At the foot of a vertical furnace, inside a round casing of 399 mm bore, an insulating base must carry the heaters and keep their heat from the casing floor, which is the datum. The ring-shaped heaters, 250 mm inside and 310 mm outside with wire at up to 1,050 °C, stand 110 mm above the floor; round them goes an insulating ring of 311 mm bore and 398 mm outside whose underside is at 80 mm, and no joint may run straight from the heaters to the casing. A 216 mm retort at up to 800 °C hangs on the axis with its foot 114 mm above the floor when cold, and grows down by up to 7 mm without touching anything; the load is under 24 kg, the mass of the whole hot zone, and 60 bases are made a year.

The base has to insulate, bear a light stack and stay clear of a retort that grows toward it. Ceramic fibre board stands the heat and is soft enough to rout from a vacuum-formed slab, which suits 60 a year.

The lower part is 398 mm across and 80 mm tall. Above it a 310 mm step rises to 110 mm and carries the heaters. The surrounding ring stands on the ledge, so the joint under the heaters meets solid fibre instead of leading to the casing. Even if the heaters' ring alone took all 24 kg, the pressure would be 235 N / 26,400 mm² = 0.009 MPa.

A well, 250 mm across and 20 mm deep, lies under the retort. Without it the cold gap would be 4 mm, and 7 mm of growth would close it; with it the gap is 24 mm. The 90 mm left below passes about 0.15 × 0.049 × 750 / 0.09 = 61 W.

CAD program (build123d, mm):

```python
"""Hearth."""

from build123d import *

LINING_D = 398
CAVITY_D = 250
MODULE_D = 310
HEARTH_H = 110
HEARTH_WELL = 20
LINING_LAP = 30  # the surrounding ring laps the step by so much: no joint runs straight from the heaters to the casing
ON_FLOOR = (Align.CENTER, Align.CENTER, Align.MIN)

with BuildPart() as hearth:
    Cylinder(LINING_D / 2, HEARTH_H - LINING_LAP, align=ON_FLOOR)
    Cylinder(MODULE_D / 2, HEARTH_H, align=ON_FLOOR)
    with Locations((0, 0, HEARTH_H)):
        Hole(CAVITY_D / 2, HEARTH_WELL)

result = hearth.part
```
